This half arch covers the front of a vehicle's left drive wheel and, turned half round, the back of the right one, so 600 are needed a year. The wheel is 180 mm in diameter, its axis 90 mm above the floor, its outer face 384 mm from the centre plane; it moves 6.5 mm up and down and must come out sideways with the arch in place. The body's covers leave a cutout of 117 mm radius round the axis, carried straight down, and the vehicle's side ends at 400 mm; for fixing there are two M4 threads in a floor 28 mm high, 128 mm ahead of the axis and 354 and 367 mm out, and an M4 stay that ends 370 mm out, 37 mm ahead of the axis and 191.5 mm high.

The wheel has to pass out through the arch, so the face has an opening of 98 mm radius, 8 more than the wheel's. Outside, the arch measures 116 mm and leaves a 1 mm joint to the covers. It bevels in to 103 at its face, 398 mm out.

I mould it in ABS with a 3 mm wall. The section runs straight up from the floor and then a quarter turn over the wheel, to a seam at the crown. The other half stands 1 mm off there at the back and, as both seams lean away, 5.4 mm off at the face. Everything but the foot's holes is drawn sideways: the outside leans by 0.6 mm over 36 mm of depth, the seam by 2.5 degrees, and the foot tapers.

The foot is 3.5 mm thick with two 4.5 mm holes. A thin crown held only at the floor would shake, so a 10 mm boss inside it takes a threaded insert for the stay.

CAD program (build123d, mm):

```python
"""Left arch."""

import math
from build123d import *

UP = (0, 0, 1)
BASE = (Align.CENTER, Align.CENTER, Align.MIN)
CLEAR = {3: 3.4, 4: 4.5, 5: 5.5, 6: 6.6, 8: 9, 12: 12.5}  # clearance holes by thread
TRAY_T = 1.9
HOOD_GAP = 1
WHEEL_R = 90
ARCH_IN_R, ARCH_FACE_R, ARCH_R, ARCH_BACK_Y, ARCH_BEVEL_Y, ARCH_FACE_Y, ARCH_T = 98, 103, 116, 348, 384, 398, 3
ARCH_SCREWS, ARCH_FOOT, ARCH_LEAN, ARCH_FOOT_DRAFT, ARCH_SEAM_DRAFT = [(-128, 354), (-128, 367)], (20, 26, 3.5), 0.6, 0.26, 2.5
ARCH_STAY_X = 37
ARCH_STAY_Z = 191.5
ARCH_STAY_L = 50
ARCH_BOSS_D = 10
INSERT_D = 5
FLOOR_Z = 28
CABLE_TRAY_Y = (270, 319)


def polar(radius, angle):
    return radius * math.cos(math.radians(angle)), radius * math.sin(math.radians(angle))


def at(x, y, z, way=UP, x_dir=None):
    """A place whose own z points along way."""
    return Location(Plane((x, y, z), x_dir or ((0, 1, 0) if way[0] else (1, 0, 0)), way))


def bores(diameter, points, z0=-300, z1=300):
    """Round holes along z at the given (x, y)."""
    with Locations(*[(x, y, z0) for x, y in points]):
        Cylinder(diameter / 2, z1 - z0, align=BASE, mode=Mode.SUBTRACT)


def rounded(points):
    """A face through (x, y) or (x, y, corner radius)."""
    with BuildSketch() as sketch:
        with BuildLine():
            Polyline(*[p[:2] for p in points], close=True)
        make_face()
        for p in points:
            if len(p) > 2:
                fillet(sketch.vertices().sort_by_distance((p[0], p[1], 0))[0], p[2])
    face = sketch.face()
    return face if face.normal_at().Z > 0 else -face


ARCH_INSIDE = [(-ARCH_IN_R, ARCH_FACE_Y - ARCH_T), (1.3 - ARCH_FACE_R, ARCH_FACE_Y - ARCH_T), (ARCH_T + ARCH_LEAN - ARCH_R, ARCH_BEVEL_Y - 1.2, 2), (ARCH_T - ARCH_R, ARCH_BACK_Y)]


def round_wheel(points):
    """A section in (x, y), run up from the floor and over the wheel to the seam."""
    with BuildPart() as part:
        revolve(Pos(0, 0, WHEEL_R) * rounded(points), Axis((0, 0, WHEEL_R), (0, 1, 0)), 90)
        extrude(Pos(0, 0, FLOOR_Z) * rounded(points), WHEEL_R - FLOOR_Z)
        split(bisect_by=Plane((-HOOD_GAP / 2, ARCH_BACK_Y, 0), z_dir=(*polar(1, ARCH_SEAM_DRAFT), 0)), keep=Keep.BOTTOM)
    return part.part


ARCH_BOSS_Y = CABLE_TRAY_Y[1] + TRAY_T / 2 + ARCH_STAY_L
ARCH_BOSS = at(-ARCH_STAY_X, ARCH_BOSS_Y, ARCH_STAY_Z, (0, 1, 0))


def arch_boss():
    half = ARCH_T / 2
    within = round_wheel([(half - ARCH_R, ARCH_BACK_Y), (half + ARCH_LEAN - ARCH_R, ARCH_BEVEL_Y - 0.6), (0.6 - ARCH_FACE_R, ARCH_FACE_Y - half), (-ARCH_IN_R, ARCH_FACE_Y - half), (-ARCH_IN_R, ARCH_BACK_Y)])
    with BuildPart() as part:
        with Locations(ARCH_BOSS):
            Cone(ARCH_BOSS_D / 2, ARCH_BOSS_D / 2 + 0.3, ARCH_FACE_Y - ARCH_BOSS_Y, align=BASE)
        add(within, mode=Mode.INTERSECT)
    return part.part


def arch_hollow():
    return round_wheel([*ARCH_INSIDE, (4 - ARCH_IN_R, ARCH_BACK_Y)])


def arch_boss_core():
    hollow = arch_hollow()
    with BuildPart() as part:
        with Locations(ARCH_BOSS):
            Cone(INSERT_D / 2 - 0.02, INSERT_D / 2 - 0.3, ARCH_FACE_Y - ARCH_BOSS_Y, align=BASE)
        add(hollow, mode=Mode.INTERSECT)
    return part.part


def make_right_arch():
    """The front half of the right arch; turned round, it is the rear half of the left one."""
    (length, width, height), boss, core = ARCH_FOOT, arch_boss(), arch_boss_core()
    with BuildPart() as part:
        add(round_wheel([(-ARCH_R, ARCH_BACK_Y), (ARCH_LEAN - ARCH_R, ARCH_BEVEL_Y, 5), (-ARCH_FACE_R, ARCH_FACE_Y, 3), (-ARCH_IN_R, ARCH_FACE_Y), *ARCH_INSIDE]))
        for y, less in ((ARCH_BACK_Y, 0), (ARCH_BACK_Y + width, ARCH_FOOT_DRAFT)):  # foot
            with BuildSketch(Plane.XZ.offset(-y)):
                with Locations((1 - ARCH_R, FLOOR_Z)):
                    Rectangle(length + 1 - less, height - less, align=(Align.MAX, Align.MIN))
        loft()
        fillet([e for e in part.edges(Select.NEW) if e.center().Y > ARCH_BACK_Y + 1 and e.center().Z > FLOOR_Z + 1 and e.center().X < 1 - ARCH_R], 1.2)
        bores(CLEAR[4], ARCH_SCREWS)
        add(boss)
        add(core, mode=Mode.SUBTRACT)
    return part.part


with BuildPart() as part:
    add(make_right_arch().mirror(Plane.XZ))

result = part.part
```
